A plug-in unit on top of a gripper's drive housing holds two M5 × 20 mm inductive switches and a 78 × 16 × 1.6 mm circuit board, which is potted in place. Design its body. The datum is the centre of a 76.5 × 10 mm slot in the housing's top face. M4 threads lie at (±29, ±12.5) mm, and a steel target passes 41 mm below the face. Each switch needs a 0.75 mm air gap. One sits at +29 mm along the slot. The other must move between −10.1, −16.5, −23.0 and −29.4 mm, to suit jaw openings of 45, 60, 75 and 90°, and both need 1 mm of trim. Dust must stay out. A flat clear lid covers the top. Two 2.2 mm tapping screws hold the board, 35 mm each side of its middle, and the flange of its socket meets the lid 5.4 mm above the board. Each switch has a 2.5 mm lead to the board. 200 a year.

The switches must hang deep in a narrow slot, so a keel of 76 × 9.5 mm reaches 36.25 mm down from a 92 × 34 × 15 mm box. Each switch stands 4 mm out of the keel, and 36.25 + 4 + 0.75 makes the 41 mm.

The keel ends in a 4 mm bar with 5.3 mm wide slots, where two nuts clamp each switch. Ticks on its side mark the four openings. Two windows above the bar give room for switches, nuts and leads. Windows and slots run across each other, which would need slides in a mould; printed in PA12 they need no tool.

The box has a pocket of 80 × 17.5 mm over a 3.5 mm floor. Ledges at its ends hold the board 8 mm up, so resin flows under it. A groove 2.7 mm wide and 1.5 mm deep round the keel takes a 2 mm O-ring against dust.

The model, in CadQuery:

```python
"""Cartridge body."""

import math
import cadquery as cq

CLEARANCE = {4: 4.5, 5: 5.5, 6: 6.6, 8: 9, 10: 11}
LEVER, LINK, ROD_Z = 24, 30, 30
OVER_CENTRE = 1  # the toggle that drives the jaw stands this far past dead centre when closed
OPENING, WIDEST_OPENING = 45, 90  # the least and the widest jaw opening, in degrees
KNEE_X = LEVER + OVER_CENTRE


def stroke_at(angle):
    """How far the steel target has gone back when the jaw stands open by this angle."""
    a = math.radians(angle)
    return KNEE_X - LEVER * math.cos(a) + math.sqrt(LINK**2 - (ROD_Z - LEVER * math.sin(a)) ** 2)


ROD_END_L = 68
CAM_L = 6
CAM_H = 12
BACK_Z = 83
TICK_W = 1
TICK_DEPTH = 0.3
CAM_X = KNEE_X - ROD_END_L - CAM_L  # the steel target's rear edge with the jaw closed, from the jaw's pivot; the slot's centre lies at CARTRIDGE_X
CARTRIDGE_X, CARTRIDGE_L, CARTRIDGE_W, CARTRIDGE_H, CARTRIDGE_R = -72.5, 92, 34, 15, 3
KEEL_L = 76
KEEL_W = 9.5
KEEL_BAR, KEEL_BEAM, KEEL_POST, KEEL_PILLAR = 4, 2, 2.8, (3, 9)  # the frame round its two windows
SWITCH_D = 5
SWITCH_GAP = 0.75
SWITCH_TIP = 4
KEEL_DEPTH = BACK_Z - ROD_Z - CAM_H - SWITCH_GAP - SWITCH_TIP
CLOSED_TRIP, OPEN_TRIP, SWITCH_TRIM = OVER_CENTRE / 2, 1.5, 1
CLOSED_SWITCH_X = CAM_X + CAM_L - CLOSED_TRIP - CARTRIDGE_X
OPEN_SWITCH_X = {angle: CAM_X - stroke_at(angle) + OPEN_TRIP - CARTRIDGE_X for angle in range(OPENING, WIDEST_OPENING + 1, 15)}
LEAD_X, LEAD_D = 27, 2.5
CARTRIDGE_RING = (82, 15.4, 4.5)
CARTRIDGE_GROOVE = (2.7, 1.5)
BOARD_L = 78
BOARD_W = 16
BOARD_Z = 8
BOARD_SCREW_X = 35
POCKET_L, POCKET_W, LEDGE_L = BOARD_L + 2, BOARD_W + 1.5, 8
CARTRIDGE_FLOOR = 3.5
CARTRIDGE_SCREW_X = 29
CARTRIDGE_SCREW_Y = 12.5
CARTRIDGE_HOLES = [(x * CARTRIDGE_SCREW_X, y * CARTRIDGE_SCREW_Y) for x in (-1, 1) for y in (-1, 1)]
ON_FLOOR = (True, True, False)


def rounded_block(length, width, radius, height, z=0):
    """A block with rounded upright edges, extruded from z."""
    return cq.Workplane("XY", origin=(0, 0, z)).rect(length, width).extrude(height).edges("|Z").fillet(radius)


def holes(d, depth, z, points):
    """Flat-ended cutters for holes that go down from z."""
    return cq.Workplane("XY", origin=(0, 0, z)).pushPoints(points).circle(d / 2).extrude(-depth)


def cartridge_pocket():
    """The room for the board, with a ledge at each end."""
    ledges = (
        cq.Workplane("XY", origin=(0, 0, CARTRIDGE_FLOOR))
        .pushPoints([(s * (POCKET_L - LEDGE_L) / 2, 0) for s in (-1, 1)])
        .box(LEDGE_L, POCKET_W, BOARD_Z - CARTRIDGE_FLOOR, centered=ON_FLOOR)
    )
    return rounded_block(POCKET_L, POCKET_W, 1, CARTRIDGE_H - CARTRIDGE_FLOOR, CARTRIDGE_FLOOR).cut(ledges)


(ring_l, ring_w, ring_r), (groove_w, groove_depth) = CARTRIDGE_RING, CARTRIDGE_GROOVE
keel = rounded_block(KEEL_L, KEEL_W, 1, -KEEL_DEPTH).faces("<Z").edges().chamfer(0.5)
body = rounded_block(CARTRIDGE_L, CARTRIDGE_W, CARTRIDGE_R, CARTRIDGE_H).union(keel).cut(cartridge_pocket())

# the O-ring's groove
groove = rounded_block(ring_l + groove_w, ring_w + groove_w, ring_r + groove_w / 2, groove_depth).cut(
    rounded_block(ring_l - groove_w, ring_w - groove_w, ring_r - groove_w / 2, groove_depth)
)
body = body.cut(groove)

# a window for each switch and its lead
for start, end in ((KEEL_POST - KEEL_L / 2, KEEL_PILLAR[0]), (KEEL_PILLAR[1], KEEL_L / 2 - KEEL_POST)):
    window = (
        cq.Workplane("XY", origin=(start, 0, KEEL_BAR - KEEL_DEPTH))
        .box(end - start, 2 * KEEL_W, KEEL_DEPTH - KEEL_BAR - KEEL_BEAM, centered=(False, True, False))
        .edges("|Y")
        .fillet(0.5)
    )
    body = body.cut(window)

# the slots in which they are set
for start, end in ((OPEN_SWITCH_X[WIDEST_OPENING], OPEN_SWITCH_X[OPENING]), (CLOSED_SWITCH_X, CLOSED_SWITCH_X)):
    slot_w = SWITCH_D + 0.3
    slot = (
        cq.Workplane("XY", origin=((start + end) / 2, 0, -KEEL_DEPTH))
        .slot2D(end - start + 2 * SWITCH_TRIM + slot_w, slot_w)
        .extrude(KEEL_BAR)
    )
    body = body.cut(slot)

# a tick for each opening angle
ticks = (
    cq.Workplane("XY", origin=(0, 0, -KEEL_DEPTH))
    .pushPoints([(x, -KEEL_W / 2) for x in OPEN_SWITCH_X.values()])
    .box(TICK_W, 2 * TICK_DEPTH, KEEL_BAR, centered=ON_FLOOR)
)
body = (
    body.cut(ticks)
    .cut(holes(LEAD_D + 0.2, CARTRIDGE_FLOOR + KEEL_BEAM, CARTRIDGE_FLOOR, [(s * LEAD_X, 0) for s in (-1, 1)]))
    .cut(holes(1.7, BOARD_Z - 1.5, BOARD_Z, [(s * BOARD_SCREW_X, 0) for s in (-1, 1)]))
    .cut(holes(CLEARANCE[4], CARTRIDGE_H, CARTRIDGE_H, CARTRIDGE_HOLES))
)

result = body
```
